This is the front half of a leg actuator's housing; the rear half carries the pivot eye, from which distances run down the rod's axis. The halves meet in the plane of that axis. The rear half has screw holes 7.9 mm either side at 10 and 31.9 mm, and 2.12 mm locating holes, 2 mm deep, 7.9 mm either side at 16 mm. Inside are a motor (12 wide, 10 deep, from 8 to 23 mm, with a 5 mm rear bearing from 6.6 mm), a gearbox held only by its thrust plate (16.4 × 9.9 × 1.5 mm, from 28.55 mm), and an 8 mm rod that leaves at 85 mm. A 3 mm screw drives the rod; its 4.8 mm collar, from 30.1 to 31.3 mm, pulls on a 6 × 0.5 mm washer, which the housing must hold from 31.35 mm. A ring with a 10.5 mm bore closes both halves from 81 to 85 mm. Landing presses the plate toward the eye with 105 N, and a hand that pulls the leg outward does so with 410 N, shared by the halves. It must start at least 4 mm from the eye. Yearly need: 6,000.

The inside has many small seats, which moulding makes in one shot. Glass-filled nylon is stiff enough to hold them. Parting at the axis lets the core form every room and half-round seat with no slides.

Only one slot locates the gearbox. It has 0.1 mm of play and a lead-in, and the ledge behind it overlaps the thrust plate by about 0.6 mm. Half the landing load there is 52 N on about 10 mm², or 5 MPa. Half the load of a hand's pull is 205 N, or about 20 MPa, still far below the 100 MPa or so at which moist glass-filled nylon breaks. The motor's rear bearing has a clear recess, so it takes no thrust.

The shell has a basic wall of 1.2 mm. It is 20 mm wide round the motor and gears, then narrows to 11 mm along the rod. The nose seat is 8.25 mm for the 8 mm rod, and outside it a 10.35 mm half spigot enters the ring.

Four 1.4 mm blind pilots take thread-forming screws from the rear half, so no heads show in front. Two tapered pegs line up the halves and carry shear.

The part in CadQuery (millimetres):

```python
"""Outer case. The eye is the origin, the rod leaves along -Y, and +Z is the front; stations count down from the eye."""

import cadquery as cq

DRAFT = 0.6  # degrees, on moulded walls
CASE_TOP, CASE_WIDE_END, CASE_TAPER_END, CASE_END, CASE_NOSE = 4.3, 37, 50, 81, 85
CASE_W, CASE_NARROW_W, CASE_WALL = 20, 11, 1.2
OUTER_H = 6.25
OUTER_NARROW_H = 5.4
SPIGOT_D = 10.35
ROD_D = 8
ROD_PLAY = 0.25
CASE_HEAD, CASE_BLOCK_END, CASE_PEG_AT, CASE_PEG_D = 2.2, 19, 16, 2  # the end wall next to the eye, and the blocks beside the motor
CASE_SCREW_X = 7.9
CASE_SCREWS = (10, 31.9)
CASE_BOSS = 3.6
MOTOR_L = 15
MOTOR_FACE = 23
MOTOR_TAIL_D, MOTOR_TAIL_L, TAIL_PLAY = 5, 1.4, 0.5  # the rear bearing stands clear in a recess of the case, and takes no thrust
WHEEL_D = 8.1
GEAR_PLATE_W = 16.4
GEAR_PLATE_H = 9.9
THRUST_PLATE_T = 1.5
SLOT_PLAY = 0.1
OUTPUT_AT = 26.7
THRUST_PLATE_AT = 28.55
ROD_ROOM_AT = 33.7
SCREW_D = 3
THRUST_T = 1.2
WASHER_D, WASHER_T = 6, 0.5  # DIN 433
THRUST_AT = THRUST_PLATE_AT + THRUST_PLATE_T + 0.05
WASHER_AT = THRUST_AT + THRUST_T + 0.05


def case_plan(stations):
    """A symmetric outline from (half width, station) pairs."""
    points = [*[(-x, -s) for x, s in stations], *[(x, -s) for x, s in reversed(stations)]]
    return cq.Workplane("XY").polyline(points).close()


def case_half(height, narrow_height):
    """What both halves of the actuator's case share: shell, spigot, rooms, slots and seats."""
    wide, narrow = CASE_W / 2, CASE_NARROW_W / 2
    room, channel, boss = wide - CASE_WALL, (ROD_D + ROD_PLAY) / 2 + 0.05, CASE_SCREW_X - CASE_BOSS / 2 + 0.05
    plate, slot_start, slot_end = GEAR_PLATE_W / 2 + SLOT_PLAY, THRUST_PLATE_AT - SLOT_PLAY, THRUST_PLATE_AT + THRUST_PLATE_T + SLOT_PLAY  # at the split: the draft takes half of this play
    rooms = [
        ([(boss, CASE_TOP + CASE_HEAD), (boss, CASE_BLOCK_END), (room, CASE_BLOCK_END), (room, OUTPUT_AT - 0.1)], height - CASE_WALL),
        ([(plate - 0.3, OUTPUT_AT - 1), (plate - 0.3, slot_start + 0.5)], WHEEL_D / 2 + 0.3),
        ([(room, ROD_ROOM_AT), (room, CASE_WIDE_END - 0.2), (channel, CASE_TAPER_END - 0.2), (channel, CASE_END - CASE_WALL)], narrow_height - CASE_WALL),
    ]
    case = (
        case_plan([(wide - 1, CASE_TOP), (wide, CASE_TOP + 1), (wide, CASE_WIDE_END), (narrow, CASE_TAPER_END), (narrow, CASE_END)])
        .extrude(height - 0.6, taper=DRAFT)
        .faces(">Z").wires().toPending()
        .extrude(0.6, taper=45)
    )
    case = case.cut(
        cq.Workplane("YZ")
        .polyline([(-CASE_WIDE_END + 0.5, height), (-CASE_WIDE_END - 1.5, narrow_height), (-CASE_NOSE, narrow_height), (-CASE_NOSE, height)])
        .close()
        .extrude(wide, both=True)
    )
    case = case.union(
        cq.Workplane("XY")
        .polyline([(0, -CASE_END + 0.5), (SPIGOT_D / 2, -CASE_END + 0.5), (SPIGOT_D / 2, -CASE_NOSE + 0.3), (SPIGOT_D / 2 - 0.3, -CASE_NOSE), (0, -CASE_NOSE)])
        .close()
        .revolve(180, (0, 0, 0), (0, -1, 0))
    )
    # rooms for motor, gears and rod, and the one slot that places the gearbox by its thrust plate, with a lead-in
    for stations, depth in rooms:
        case = case.cut(case_plan(stations).extrude(depth, taper=DRAFT))
    case = case.cut(case_plan([(plate, slot_start), (plate, slot_end)]).extrude(GEAR_PLATE_H / 2 + SLOT_PLAY, taper=DRAFT))
    case = case.cut(case_plan([(plate + 0.2, slot_start - 0.2), (plate + 0.2, slot_end + 0.2)]).extrude(0.5, taper=30))
    # half-round recess of the motor's tail, and seats of washer, screw and rod: (diameter, from, to)
    for d, start, end in (
        (MOTOR_TAIL_D + 2 * TAIL_PLAY, MOTOR_FACE - MOTOR_L - MOTOR_TAIL_L - TAIL_PLAY, MOTOR_FACE - MOTOR_L),
        (WASHER_D + 0.2, THRUST_AT - 0.5, WASHER_AT + WASHER_T + 0.05),
        (SCREW_D + 0.4, WASHER_AT, ROD_ROOM_AT + 1),
        (ROD_D + ROD_PLAY, CASE_END - 2, CASE_NOSE + 1),
    ):
        case = case.cut(cq.Workplane("XZ", origin=(0, -start, 0)).circle(d / 2).extrude(end - start))
    return case


CASE_SCREW_PLACES = [(side * CASE_SCREW_X, -s) for s in CASE_SCREWS for side in (1, -1)]
CASE_PEG_PLACES = [(side * CASE_SCREW_X, -CASE_PEG_AT) for side in (1, -1)]

pilots = cq.Workplane("XY").pushPoints(CASE_SCREW_PLACES).circle(0.7).extrude(OUTER_H - CASE_WALL)  # pilots of 1.7 thread-forming screws
peg = cq.Solid.makeCone(CASE_PEG_D / 2 - 0.1, CASE_PEG_D / 2, 1.5, pnt=cq.Vector(0, 0, -1.5))
pegs = cq.Workplane("XY").pushPoints(CASE_PEG_PLACES).eachpoint(lambda loc: peg.moved(loc))

result = case_half(OUTER_H, OUTER_NARROW_H).cut(pilots).union(pegs)
```
